A controller board has to sit above the acrylic deck of a small robot, on four spacers, with a cable bundle 4.7 mm thick passing underneath and solder tails reaching 1.4 mm down from the board. At most 12 mm of height is free. An M3 screw enters each spacer by 4 mm through the deck and another by 4.4 mm through the board, both on one axis; at one corner a live pin, 0.64 mm square, stands only 3.56 mm from that axis. Yearly need: 12,000.

The live pin decides the width. Hexagon bar 4.7 mm across flats, with a flat turned towards the pin, leaves 3.56 - 2.35 - 0.32 = 0.89 mm for the solder round it. The usual 5.5 mm bar would leave 0.49 mm, and the solder could touch the brass.

A length of 10 mm gives the cable bundle 3.9 mm to spare under the solder tails and stays inside the 12 mm.

It is turned from free-cutting brass. The two screws take up 8.4 mm between them, so they can't meet, and one M3 thread right through does for both ends: a single drilling and tapping, with no blind bottom to collect chips and no wrong way up. Both ends are chamfered to a 4.5 mm face.

The part in build123d (millimetres):

```python
"""Board standoff."""

from math import radians, tan
from build123d import *

STANDOFF_HEX = 4.7
SHORT_L = 10


def half_section(*points):
    """A closed outline of (radius, height), to be revolved about z."""
    with BuildSketch(Plane.XZ) as section:
        Polygon(*points, align=None)
    return section.sketch


def hexagon(flats, z=0):
    with BuildSketch(Plane.XY.offset(z)) as section:
        RegularPolygon(flats / 2, 6, major_radius=False)
    return section.sketch


STANDOFF_CHAMFER_D, HEX_CHAMFER = 4.5, 30


def chamfered_bar(face_d, flats, start, end):
    """What the lathe leaves of a hexagon bar's corners."""
    rise = (flats - face_d / 2) * tan(radians(HEX_CHAMFER))
    return half_section((0, start), (face_d / 2, start), (flats, start + rise), (flats, end - rise), (face_d / 2, end), (0, end))


with BuildPart() as standoff:
    extrude(hexagon(STANDOFF_HEX), SHORT_L)
    revolve(chamfered_bar(STANDOFF_CHAMFER_D, STANDOFF_HEX, 0, SHORT_L), Axis.Z, mode=Mode.INTERSECT)
    Hole(3 / 2)

result = standoff.part
```
